At the end of a firefighting lance, water at up to 20 bar must leave as one solid jet of at least 250 l/min. The lance ends in an M27 × 2 female thread 15 mm deep, with a 25 mm water way behind it. The joint is made up with thread sealant. The piece is screwed in and out with a spanner when it is worn or blocked. It should be light, as it hangs at the tip of a long tube on a multicopter, and it must stand dirty water. Forty are needed a year.

At 20 bar water leaves at about 63 m/s, so 250 l/min needs at least a 9.2 mm outlet. I drill 10 mm, which would pass 298 l/min without losses.

A solid jet wants calm water. The entry is 17 mm wide and about 139 mm long, some eight diameters for swirl to settle. A cone of 20° included angle, 20 mm long, leads down from 17 to 10 mm, and the last 10 mm run straight. A plain drill's point is too blunt for this step: the water can't follow its corner, the jet narrows to about 0.7 of the outlet's area, and only about 209 l/min pass, 41 short of the need. The cone needs a special reamer, but with a discharge coefficient of about 0.93 it passes 277 l/min, which leaves something for the hoses and valve upstream.

Outside, the body tapers from 27 to 22 mm to save weight at the tip. The thinnest wall, about 3 mm, sees under 7 MPa from the pressure. Two flats 30 mm apart take the spanner.

It is turned from 6061 bar, and hard anodised against grit.

CAD program (build123d, mm):

```python
"""Nozzle."""

import math
from build123d import *

PORT = 27
PORT_L = 14
LANCE_D = 32
NOZZLE_AT = 1010
TIP_AT = 1165
NOZZLE_FLATS = 30
FLATS_L = 12
NOZZLE_D, OUTLET_D = (27, 22), 10
BOTH = (1, -1)


def tan(degrees):
    return math.tan(math.radians(degrees))


def cut_flats(across, z0, z1):
    """Two spanner flats on the round part being built."""
    add([Solid.make_box(across, 2 * across, z1 - z0, Plane((s * across - across / 2, -across, z0))) for s in BOTH], mode=Mode.SUBTRACT)


def outline(points, plane=Plane.XY, radius=0):
    with BuildSketch(plane) as sketch:
        with BuildLine():
            FilletPolyline(*points, radius=radius, close=True) if radius else Polyline(*points, close=True)
        make_face()
    return sketch.sketch


def half_section(*points):
    """What is revolved about z, from (diameter, z) pairs."""
    return outline([(d / 2, z) for d, z in points], Plane.XZ)


def male_port(z):
    """The outside of an M27 x 2 stud that ends at z - PORT_L, with its relief."""
    return [(PORT - 3, z - PORT_L), (PORT, z - PORT_L + 1.5), (PORT, z - 3.5), (PORT - 3, z - 3.5), (PORT - 3, z)]


NOZZLE_L = TIP_AT - NOZZLE_AT
NOZZLE_OUTSIDE = [*male_port(0), (LANCE_D, 0), (LANCE_D, 10), (NOZZLE_D[0], 14), (NOZZLE_D[1], NOZZLE_L - 2), (NOZZLE_D[1] - 4, NOZZLE_L)]
NOZZLE_BORE = (17, NOZZLE_L - 30)
NOZZLE_CONE = 20  # included angle, reamed; a drill's blunt point would narrow the jet

d, depth = NOZZLE_BORE
with BuildPart() as nozzle:
    revolve(half_section((d, -PORT_L), *NOZZLE_OUTSIDE, (OUTLET_D, NOZZLE_L), (OUTLET_D, depth + (d - OUTLET_D) / 2 / tan(NOZZLE_CONE / 2)), (d, depth)), Axis.Z)
    cut_flats(NOZZLE_FLATS, 0, FLATS_L)

result = nozzle.part
```
